The front bearing of a motor sits in a flange and must not creep backward under thrust. This piece holds its outer ring from behind. The datum is the bearing's rear face.

- Bearing: 62 mm outside, 16 mm wide with a tolerance of 0 to −0.12. The outer ring's face runs from 52 to 62 mm; the inner ring, up to 40 mm, turns.
- The flange's hub ends 1.15 mm ahead of the datum.
- Four M4 screws come through the flange from the front, on a 72 mm circle, and reach 4 mm behind the datum. The piece goes on from behind while the flange is bare, before the rotor; once the motor is closed, nobody can reach it.
- The piece has to centre itself while the screws are started.
- Thrust: 343 N to the rear.
- Behind it, the winding's insulators begin 4.5 mm from the datum, outside radius 39.8; a 39 mm shaft collar turns in the middle.
- 12,000 a year.

The screws end 1 mm past the ring, too short for nuts 3.2 mm high, so the threads must be in the piece itself. Steel S355, 4 mm thick, gives M4 a useful thread, and each screw sees only 343 / 4 = 86 N of thrust. The ring is stamped, then recessed on the lathe, and drilled and tapped in a jig, as 3.3 mm core holes are too small to punch through 4 mm of steel.

The recess is 62.1 mm across and 1 mm deep. It drops over the end of the bearing and centres the ring before the screws bite. The bearing stands out 1.15 mm, so 0.15 mm stays open between ring and hub. A bearing at the narrow end of its tolerance, 0.12 mm under, is therefore still clamped, but with only 0.03 mm to spare. So the recess may be turned shallower than 1 mm but not deeper, and the bearing's seat in the flange shallower than 14.85 mm but not deeper.

The 56 mm bore presses on the outer ring alone and clears the turning inner ring. An outside of 80 mm leaves 2 mm beyond the threads. Behind the bearing the ring takes up 3 mm, which keeps it 1.5 mm from the insulators.

The part in CadQuery (millimetres):

```python
"""Bearing retainer. Z runs forward from its own rear face; the datum, the bearing's rear face, lies at Z = 3."""

import cadquery as cq

retainer_circle = 72
retainer_d = 80
retainer_bore = 56
retainer_t = 4
retainer_pilot, retainer_play = 1, 0.1  # its recess centres it on the bearing
front_bearing = (30, 62, 16)


def retainer_recess():
    """Corners (r, z) of the recess that takes the end of the bearing's outer ring."""
    r, floor = (front_bearing[1] + retainer_play) / 2, retainer_t - retainer_pilot
    return [(r + 0.3, retainer_t), (r, retainer_t - 0.3), (r, floor)]


recess = (
    cq.Workplane("XZ")
    .polyline([(0, retainer_t), *retainer_recess(), (0, retainer_t - retainer_pilot)])
    .close()
    .revolve(360, (0, 0), (0, 1))
)

retainer = (
    cq.Workplane("XY")
    .circle(retainer_d / 2)
    .circle(retainer_bore / 2)
    .extrude(retainer_t)
    .cut(recess)
)

result = retainer.cut(
    cq.Workplane("XY")
    .polarArray(retainer_circle / 2, 45, 360, 4)
    .circle(4 / 2)
    .extrude(retainer_t)
)
```
